A press ram, hard chromed and 34.95 mm across, slides 100 mm up and down through the bottom of its cylinder. We need the piece that guides it there, 300 a year.

Let z = 0 be the upper face of the cylinder's flange. Below it the flange, 20 mm thick, and the frame's top plate, 30 mm thick, both have 52 mm bores; your piece also centres the cylinder in them. Above z = 0 the cylinder's head has a seat 58 mm across and 8.15 mm deep, and over that a 44 mm bore round the ram. Tie rods clamp the head down on the flange with up to 70 kN, and none of that may squeeze the guide.

Air at up to 7 bar stands above, and may escape neither along the ram nor between head and flange. Metal dust comes from below. Off-centre tools put some side load on the ram.

Bronze CuSn12 runs well on hard chrome, and everything that must be concentric can be turned in one chucking.

The bore is 35, with 0.05 of play on the ram. Its main bearing length, about 25 mm, lies above the rod seal, nearest the cylinder. The seal is a stock 35 x 45 x 7 cup in an 8 mm groove, with its lips to the air. Below it sits a 35 x 43 x 5 wiper, and the mouth opens to 38 so that the wiper's lip is free to scrape off dust.

The nose is 51.96 across and 35 long: 20 through the flange and 15 into the top plate, so one diameter centres both. A collar of 57.96 keeps it from dropping through. The collar is 8 high in the 8.15 seat, so the clamp force passes it by. A 3 mm O-ring in the collar's rim seals against the head.

The part in CadQuery (millimetres):

```python
"""Guide bush. z = 0 is the collar's underside, which lies on the flange"""

import cadquery as cq

LOCATING = 0.04  # comes off a spigot
FINE_EDGE = 0.5
CORD_GROOVE_W = 4
CORD_GROOVE_DEEP = 2.5
CUP_WALL = 5
CUP_GROOVE = 8
RAM_D = 35
BUSH_D, BUSH_NOSE, BUSH_COLLAR_D, BUSH_COLLAR_H = 52, 35, 58, 8
WIPER_D, WIPER_MOUTH_D, WIPER_H, WIPER_AT, ROD_CUP_AT = 43, 38, 5, 2, 10  # from the bush's lower end


def round_bar(d, z0, z1):
    return cq.Workplane("XY", origin=(0, 0, z0)).circle(d / 2).extrude(z1 - z0)


def ring(inner, outer, z, width):
    return cq.Workplane("XY", origin=(0, 0, z)).circle(outer / 2).circle(inner / 2).extrude(width)


bush = (
    round_bar(BUSH_D - LOCATING, -BUSH_NOSE, 0)
    .union(round_bar(BUSH_COLLAR_D - LOCATING, 0, BUSH_COLLAR_H))
    .cut(round_bar(RAM_D, -BUSH_NOSE, BUSH_COLLAR_H))
    .cut(round_bar(WIPER_MOUTH_D, -BUSH_NOSE, WIPER_AT - BUSH_NOSE))
    .faces("<Z or >Z")
    .edges()
    .chamfer(FINE_EDGE)
    .cut(round_bar(WIPER_D, WIPER_AT - BUSH_NOSE, WIPER_AT + WIPER_H - BUSH_NOSE))
    .cut(round_bar(RAM_D + 2 * CUP_WALL, ROD_CUP_AT - BUSH_NOSE, ROD_CUP_AT + CUP_GROOVE - BUSH_NOSE))
    .cut(ring(BUSH_COLLAR_D - 2 * CORD_GROOVE_DEEP, BUSH_COLLAR_D, (BUSH_COLLAR_H - CORD_GROOVE_W) / 2, CORD_GROOVE_W))
)

result = bush
```
